- What it does: lower half of the swinging arm that carries a robot vacuum's side brush and its gears.
- Datum: the swing axis and the joint with the PA6 upper half; x toward the brush, depths downward, in mm.
- Upper half: same outline, joined for good by ultrasonic welding. It has a bearing for a journal on top of the brush gear, 9 across, from the joint to depth 2.
- Gears, depth 2.2 to 6.7: pinion at x 0, idler 22.7 across at x 15.6 on a 3 × 8 pin, brush gear 22.9 across at x 36.8.
- Brush shaft: 9 across, downward from its gear, whose shoulder ends at depth 6.85.
- Brush: top at depth 13.6, 21 across; its arms, which reach further out, lie below depth 16.7.
- Robot's bottom cover: inner face at depth 9.2, with a slot 26.4 wide along the brush axis's path; a support post under the swing axis at 9.1.
- Loads: 0.12 N m at the brush; sideways at its axis 2.7 N when the arm gives way against its spring, and 8.2 N if it jams while its motor draws it home.
- Hair and grit from below.
- 300,000 a year.

The arm is a closed gearcase only 9 mm deep in its lower half. Unfilled PA6 is tough against knocks, and can be welded to the upper half, so no screws take up room. Ultrasonic welding needs a ridge to melt, though: on a flat rim the heat would spread over the full 1.6, and the weld would be patchy. So a pointed ridge 0.5 high and 0.6 wide runs along the middle of the rim. PA6 melts and freezes abruptly, and wants so sharp a point; a ridge 1 wide would also overhang the grooves in the flanks by 0.15. The halves must be welded dry, soon after moulding, as damp PA6 foams in the weld.

The outline is a band of radius 13.8 round both axes. With 1.6 walls it leaves about 0.7 round the gears. The floor is 2 mm thick and ends at depth 9.0, just above the support post.

The upper half holds the top of the brush gear, but with only a 2 mm floor below, the shaft would be held over 9 mm and could tilt more. A 12.6 boss carries the 9.25 bore down to depth 13.2, which makes that 13.2 mm, with 5.9 mm of bearing below the gear. Round it a skirt, 25 outside and 22.4 inside at its mouth, passes through the cover's slot down to depth 15.5, to make it hard for hair to reach the shaft. The brush is only 21 across, so a skirt that ended just above it would leave a ring 0.7 wide open between them. This one overlaps the brush's edge by 1.9 and clears the brush's arms by 1.2.

The idler's pin is pressed 1.1 into the floor, and the upper half steadies its other end. The lower edge is rounded by 1.2. A shallow groove crosses each flank.

The model, in build123d:

```python
"""Lower half of the brush arm. z is the height above the ground: the joint lies at z = 30, so depth = 30 - z."""

import math
from build123d import *

def slope(angle):
    return math.tan(math.radians(angle))


def polar(r, angle, at=(0, 0)):
    x, y = tuple(at)[:2]
    return (x + r * math.cos(math.radians(angle)), y + r * math.sin(math.radians(angle)))


def heading(a, b):
    (ax, ay), (bx, by) = tuple(a)[:2], tuple(b)[:2]
    return math.degrees(math.atan2(by - ay, bx - ax))


O, SIDES = (0, 0), (1, -1)
DRAFT = 1
LEAD_IN = 0.3
PRESS = 0.04
PINION_TEETH = 12
COARSE = 0.8
IDLER_TEETH = 27
BRUSH_TEETH = 26
PIN_D = 3
IDLER_AT = (COARSE * (PINION_TEETH + IDLER_TEETH) / 2, 0)
BRUSH_AT = (IDLER_AT[0] + COARSE * (IDLER_TEETH + BRUSH_TEETH) / 2, 0)
ARM_R = 13.8
ARM_FOOT = 21
ARM_SEAM = 30
BRUSH_JOURNAL = 9
ARM_JOINT = 27
CUT = Mode.SUBTRACT


def outline(*corners):
    """A closed outline through (x, y) or (x, y, corner radius)."""
    if sum(a[0] * b[1] - a[1] * b[0] for a, b in zip(corners, corners[1:] + corners[:1])) < 0:
        corners = corners[::-1]
    with BuildSketch() as s:
        Polygon(*[c[:2] for c in corners], align=None)
        for c in corners:
            if len(c) > 2 and c[2] > 0:
                fillet(s.vertices().sort_by_distance((c[0], c[1], 0))[0], c[2])
    return s.sketch


def rect(x0, x1, y0, y1, r=0, grow=0):
    (x0, x1), (y0, y1), r = sorted((x0, x1)), sorted((y0, y1)), r and r + grow
    return outline((x0 - grow, y0 - grow, r), (x1 + grow, y0 - grow, r), (x1 + grow, y1 + grow, r), (x0 - grow, y1 + grow, r))


def band(*circles, grow=0):
    """The outline of a band round circles (centre, radius), listed anticlockwise; it passes outside of a negative radius."""
    circles = [(Vector(c), r + grow) for c, r in circles]
    ways = []
    for (a, ra), (b, rb) in zip(circles, circles[1:] + circles[:1]):
        ways.append(heading(a, b) - math.degrees(math.acos((ra - rb) / (b - a).length)))
    with BuildSketch() as s:
        with BuildLine():
            for k, (c, r) in enumerate(circles):
                sweep = (ways[k] - ways[k - 1]) % 360 - (360 if r < 0 else 0)
                ThreePointArc(*[polar(r, ways[k - 1] + f * sweep, c) for f in (0, 0.5, 1)])
                after, r_after = circles[(k + 1) % len(circles)]
                Line(polar(r, ways[k], c), polar(r_after, ways[k], after))
        make_face()
    return s.sketch


def drawn(sketch, z0, z1, draft=DRAFT, on=Plane.XY):
    """The sketch at height z0 of a plane, drawn to z1 and narrowing by the draft."""
    faces = [f if f.normal_at().Z > 0 else -f for f in sketch.faces()]
    solids = [Solid.extrude(f, (0, 0, abs(z1 - z0))) for f in faces]
    if draft:
        solids = [s.draft([f for f in s.faces() if abs(f.normal_at().Z) < 0.5], Plane.XY, draft) for s in solids]
    return [(s if z1 > z0 else s.mirror(Plane.XY)).moved(on.offset(z0).location) for s in solids]


def pad(sketch, z0, z1, draft=DRAFT, on=Plane.XY, mode=Mode.ADD):
    add([s for one in (sketch if isinstance(sketch, list) else [sketch]) for s in drawn(one, z0, z1, draft, on)], mode=mode)


def pocket(sketch, z0, z1, draft=DRAFT, on=Plane.XY):
    pad(sketch, z0, z1, draft, on, CUT)


def pins(places, d, z0, z1, draft=DRAFT, on=Plane.XY):
    """Round pins, d across at z0, narrowing toward z1."""
    high, way = abs(z1 - z0), on.z_dir * math.copysign(1, z1 - z0)
    seats = [Plane(on.from_local_coords((p[0], p[1], z0)), x_dir=on.x_dir, z_dir=way) for p in places]
    return [Solid.make_cone(d / 2, d / 2 - high * slope(draft), high, s) if draft else Solid.make_cylinder(d / 2, high, s) for s in seats]


def boss(places, d, z0, z1, draft=DRAFT, on=Plane.XY):
    add(pins(places, d, z0, z1, draft, on))


def hole(places, d, z0, z1, draft=0, on=Plane.XY):
    add(pins(places, d, z0, z1, draft, on), mode=CUT)


def seat(places, d, z0, z1, on=Plane.XY):
    """A straight bore from z0 to z1, with a lead-in at z0."""
    hole(places, d, z0, z1, 0, on)
    hole(places, d + 2 * LEAD_IN, z0, z0 + math.copysign(LEAD_IN, z1 - z0), 45, on)


def brush_arm_outline(grow):
    return band((O, ARM_R), (BRUSH_AT, ARM_R), grow=grow)


with BuildPart() as p:
    pad(brush_arm_outline(0), ARM_SEAM, ARM_FOOT)
    fillet(p.edges().group_by(Axis.Z)[0], 1.2)
    # Ridge for the weld, 0.6 wide at its foot; it melts into the upper half
    pad(brush_arm_outline(-0.5), ARM_SEAM, ARM_SEAM + 0.5, 30)
    pocket(brush_arm_outline(-1.1), ARM_SEAM, ARM_SEAM + 0.5, -30)
    pocket(brush_arm_outline(-1.6), ARM_SEAM, ARM_FOOT + 2)
    boss([BRUSH_AT], 25, ARM_FOOT + 0.5, 14.5)  # the skirt overlaps the brush's edge
    hole([BRUSH_AT], 22.4, 14.5, ARM_FOOT, DRAFT)
    boss([BRUSH_AT], BRUSH_JOURNAL + 3.6, ARM_FOOT, 16.8)
    seat([BRUSH_AT], BRUSH_JOURNAL + 0.25, ARM_FOOT + 2, 16)
    hole([IDLER_AT], PIN_D - PRESS, ARM_FOOT + 2, ARM_FOOT + 0.9)
    pocket([rect(ARM_JOINT, ARM_JOINT + 0.8, s * (ARM_R - 0.45), s * 20) for s in SIDES], ARM_FOOT, ARM_SEAM, 0)  # a shallow groove across each flank

result = p.part
```
